- Job: the main piece of a hand key for a geared drill chuck. It carries a cross bar that the user turns, and drives the chuck's ring gear.
- Datum: the mouth of the chuck's radial key hole, 15 mm from the chuck's axis. Heights are measured outward along the hole.
- Key hole: 6.1 mm, 6 mm deep, edge lightly deburred. It is the key's only bearing.
- Ring gear: hardened straight bevel, 32 teeth, module 1.3 at the outer end, 20 degrees, cut for a ten-tooth pinion at a right angle. Its teeth span heights 0 to 5.8 mm and are half a pitch thick.
- Cross bar: 3.4 mm round, axis at height 23.1 mm, fitted plain. Ears 4.2 mm wide are then raised on it, 7.2 mm apart inside, and must not pass through under a 200 N push.
- Load: 3 N m, both ways.
- Working faces: at least 40 HRC.
- Room: 38 mm overall height, 16 mm across.
- Maker's limit: headers fill only convex shapes.
- 300,000 a year, for dry workshops.

The hole and the ring gear fix a pilot and a ten-tooth pinion on one axis. I make them in one piece with the shank, because the tooth roots are only 7.2 mm across at the small end and leave no room for a bore.

The blank is cold headed from 42CrMo4 wire. The header can't fill tooth spaces, so these are cut in the same holding as the pilot, which keeps the two true to each other. The spaces open toward the pilot and have round roots for a 1.5 mm cutter. A 13.9 mm collar closes them at the large end and ties the teeth together.

The pilot is 6 mm, with a 0.6 mm lead-in chamfer and a 0.2 mm root fillet that suits the deburred mouth. Teeth 1.7 mm thick, against a half pitch of 2.04 mm, drop into mesh easily.

The 6.2 mm shank fits between the bar's ears. Its 3.6 mm cross hole gives the bar 0.2 mm of play, stops the ears and leaves 1.3 mm of wall each side. Hardening to 45 HRC follows drilling.

The part in build123d (millimetres):

```python
"""Body, standing on the tip of its pilot. Z points outward along the key hole, whose mouth, the datum for heights, is at Z = 5.4."""

from math import atan, cos, pi, radians, sin, tan
from build123d import *

PILOT_D, PILOT_L, PILOT_CHAMFER = 6, 5.4, 0.6  # runs in the key hole of an S10 chuck, taken as 6.1
PILOT_FILLET = 0.2  # small enough for the hole's deburred mouth
COLLAR_D, COLLAR_T, COLLAR_EDGE = 13.9, 2.1, 0.3
SHANK_D, SHANK_FILLET, HEIGHT = 6.2, 0.6, 33
TOP_D, TOP_CHAMFER = 4.5, 1.3
HOLE_Z, HOLE_SINK_D = 28.5, 4.9
HOLE_D = 3.6
TEETH = 10  # evenly spaced
SLEEVE_TEETH, PRESSURE_ANGLE = 32, 20  # the ring gear of the S10 chuck, at a right angle
MODULE, TOOTH_T = 1.3, 1.7  # at the heel, on the pitch circle: thin teeth, so that the key drops into mesh
TOOTH_L, SPACE_PHASE = 5.8, 25
TIP_D, TIP_ANGLE, TIP_BLEND = 10.4, 25, 6  # the blank, from the toe
HEEL_Z = PILOT_L + TOOTH_L
BACK_Z = HEEL_Z + COLLAR_T
CONE_Z = PILOT_L + (COLLAR_D - TIP_D) / 2 / tan(radians(TIP_ANGLE))  # tip cone meets the rim
APEX_Z = HEEL_Z - MODULE * SLEEVE_TEETH / 2  # flanks and roots all point here, at the chuck's axis
PITCH_ROLL = tan(radians(PRESSURE_ANGLE)) * cos(atan(TEETH / SLEEVE_TEETH))  # radians, in a cut square to the axis
BASE_R = MODULE * TEETH / 2 * cos(atan(PITCH_ROLL))
HALF_SPACE = (pi - TOOTH_T / MODULE) / TEETH - PITCH_ROLL + atan(PITCH_ROLL)  # radians, on the base circle
FLANK_ROLLS = [0, 0.2, 0.4, 0.6, 0.8]  # from the base circle to beyond the tips


def flank(roll, z, stand_off=0):
    """A point of the involute at height z, on the +Y side of a space that lies along X, or so far off it in the space."""
    base, turn = BASE_R * (z - APEX_Z) / (HEEL_Z - APEX_Z), HALF_SPACE + roll
    string = base * roll + stand_off
    return base * cos(turn) + string * sin(turn), base * sin(turn) - string * cos(turn)


def tooth_space():
    """Open at the toe, widening toward the heel, and closed there by the collar."""
    with BuildPart() as space:
        for z in (PILOT_L, HEEL_Z):
            points = [flank(roll, z) for roll in FLANK_ROLLS]
            (x, y), (tip_x, tip_y) = points[0], points[-1]
            with BuildSketch(Plane.XY.offset(z)):
                with BuildLine():
                    Spline(points)
                    mirror(about=Plane.XZ)
                    ThreePointArc((x, y), (x - y, 0), (x, -y))
                    Polyline((tip_x, tip_y), (COLLAR_D, 0), (tip_x, -tip_y))
                make_face()
        loft(ruled=True)
    return space.part


def body_section(stock=0, pilot_fillet=PILOT_FILLET):
    """Half the body's section, radius along X and height along Y, with any stock on the pilot and the toe face."""
    pilot, collar, shank = PILOT_D / 2 + stock, COLLAR_D / 2, SHANK_D / 2
    toe = (TIP_D / 2 - stock * tan(radians(TIP_ANGLE)), PILOT_L - stock)
    with BuildLine() as section:
        Polyline((0, 0), (PILOT_D / 2 - PILOT_CHAMFER, 0), (pilot, PILOT_CHAMFER + stock))
        FilletPolyline((pilot, PILOT_CHAMFER + stock), (pilot, toe[1]), toe, radius=pilot_fillet)
        FilletPolyline(toe, (collar, CONE_Z), (collar, HEEL_Z), radius=TIP_BLEND)
        FilletPolyline((collar, HEEL_Z), (collar, BACK_Z), (shank + SHANK_FILLET, BACK_Z), radius=COLLAR_EDGE)
        RadiusArc((shank + SHANK_FILLET, BACK_Z), (shank, BACK_Z + SHANK_FILLET), SHANK_FILLET)
        Polyline((shank, BACK_Z + SHANK_FILLET), (shank, HEIGHT - TOP_CHAMFER), (TOP_D / 2, HEIGHT), (0, HEIGHT))
    return section.wire()


section, space = body_section(), tooth_space()
with BuildPart() as body:
    with BuildSketch(Plane.XZ):
        with BuildLine():
            add(section)
            Line((0, HEIGHT), (0, 0))
        make_face()
    revolve(axis=Axis.Z)
    with PolarLocations(0, TEETH, SPACE_PHASE):
        add(space, mode=Mode.SUBTRACT)
    with Locations(*[Plane((side * SHANK_D / 2, 0, HOLE_Z), z_dir=(side, 0, 0)) for side in (1, -1)]):
        CounterSinkHole(HOLE_D / 2, HOLE_SINK_D / 2, SHANK_D, counter_sink_angle=90)

result = body.part
```
